A laboratory pump squeezes plastic tubes above its own mains motor. Tubes split in time, and the liquid (salt solution, serum, dilute acid) must not reach the motor.

Datum: the front edge of the pump's walls, the middle between them, and the motor's top face.

- Walls: inner faces 148 mm apart, 8 mm thick, 244 mm long. Each has 4.5 mm holes 17 and 232 mm back, 9.1 mm up.
- Moving rollers come down to 5.6 mm above the motor.
- Chain pins run 70.7 mm either side of the middle.
- A guard closes the front at 0.
- A drip pan on the floor begins 262 mm back; leaks should end there.
- The part must come out with a screwdriver.
- 300 a year, two to a machine.

Only 5.6 mm lies between motor and rollers, so the floor must be thin. One millimetre of stainless sheet leaves 0.6 mm below and about 4 mm above. Grade 316 is chosen for the salt and acid.

The tray is laser-cut and folded: 147 mm wide, with 16 mm upstands at the sides and front. At each side the upstand and the gap behind it take 1.5 mm of the 3.3 mm beside the chain pins, which leaves 1.8 mm. The rear is left open. The floor runs to 277 mm, 15 mm past the edge of the drip pan, so what runs off it falls into the pan.

A tray of the full 148 mm would jam with a folding error of a few tenths, so this one has 0.5 mm to spare at each side. Liquid running down a wall could pass through that gap, and the motor is bolted to the right wall. So a 5 mm strip of soft closed-cell foam tape, 1 mm thick, is stuck along the outside of each side upstand, flush with its top and above the screw holes. The gap squeezes it to half its thickness. The strips are wiped with soapy water before the tray slides in, so that they don't drag and peel, and they come out with the tray.

Tapping screws through the walls bite into 2.7 mm holes in the side upstands, above the floor. They are turned only until their heads touch the walls. Driven hard, they could pull the tray 0.5 mm over to one wall, and the gap at the other would grow to 1 mm, which no longer squeezes the foam. Folding leaves a 2 mm square hole in the floor at each front corner, with a 0.4 mm slit above it; both are sealed with silicone. The floor lies level, since a slope would use up the clearance, so a small leak does not drain: water stands 2 to 3 mm deep on level steel, and about 100 mL can stay on the tray, clear of the rollers. That misses the need for leaks to end in the drip pan, so after a leak the tray must be unscrewed, drawn back over the pan and emptied into it.

CAD program (FreeCAD, mm):

```python
"""Splash tray. Lies between the tubes and the motor; a larger leak runs off its open end into the drip pan. Its two front corners are drawn open, and are sealed after folding.
x = 0 is the middle between the walls; their front edge lies at y = 58, and the motor's top face at z = 137.9."""

import FreeCAD as App
import Part
from FreeCAD import Vector

SHEET_PILOT = 2.7
WALL_X = 74
SPLASH_GAP = 0.5  # between the tray and each wall, closed by a strip of 1 mm foam tape on the upstand
SPLASH_Y, SPLASH_Z, SPLASH_SCREWS = (59, 335), 138.5, [(75, 147), (290, 147)]  # the tray between the tubes and the motor

t = 1  # sheet thickness, and inside radius of the bends
height = 16
x0 = -(WALL_X - SPLASH_GAP)
y0, y1 = SPLASH_Y
inset = 2 * t  # from the outside of a flange to the flat of the floor
reach = t - 0.3  # the corners close to a gap of 0.4


def bend(centre, out, along):
    """A quarter bend about centre, from the floor to a flange on the side of out."""
    down = Vector(0, 0, -1)
    middle = (out + down).normalize()
    outer = [centre + d * (2 * t) for d in (down, middle, out)]
    inner = [centre + d * t for d in (out, middle, down)]
    wire = Part.Wire([
        Part.Arc(*outer).toShape(),
        Part.makeLine(outer[2], inner[0]),
        Part.Arc(*inner).toShape(),
        Part.makeLine(inner[2], outer[0]),
    ])
    return Part.Face(wire).extrude(along)


floor_width = -2 * (x0 + inset)
floor_length = y1 - y0 - inset
floor = Part.makeBox(floor_width, floor_length, t, Vector(x0 + inset, y0 + inset, SPLASH_Z))

corner = Vector(x0 + inset, y0 + inset, SPLASH_Z + inset)
side_bend = bend(corner, Vector(-1, 0, 0), Vector(0, floor_length, 0))
side_flange = Part.makeBox(t, floor_length + reach, height - inset,
                           Vector(x0, y0 + inset - reach, SPLASH_Z + inset))
front_bend = bend(corner, Vector(0, -1, 0), Vector(floor_width, 0, 0))
front_flange = Part.makeBox(floor_width + 2 * reach, t, height - inset,
                            Vector(x0 + inset - reach, y0, SPLASH_Z + inset))

sides = [side_bend, side_flange]
sides += [s.mirror(Vector(0, 0, 0), Vector(1, 0, 0)) for s in sides]
tray = floor.multiFuse(sides + [front_bend, front_flange]).removeSplitter()

for y, z in SPLASH_SCREWS:
    tray = tray.cut(Part.makeCylinder(SHEET_PILOT / 2, 2 * WALL_X, Vector(-WALL_X, y, z), Vector(1, 0, 0)))

result = tray
Part.show(result)
```
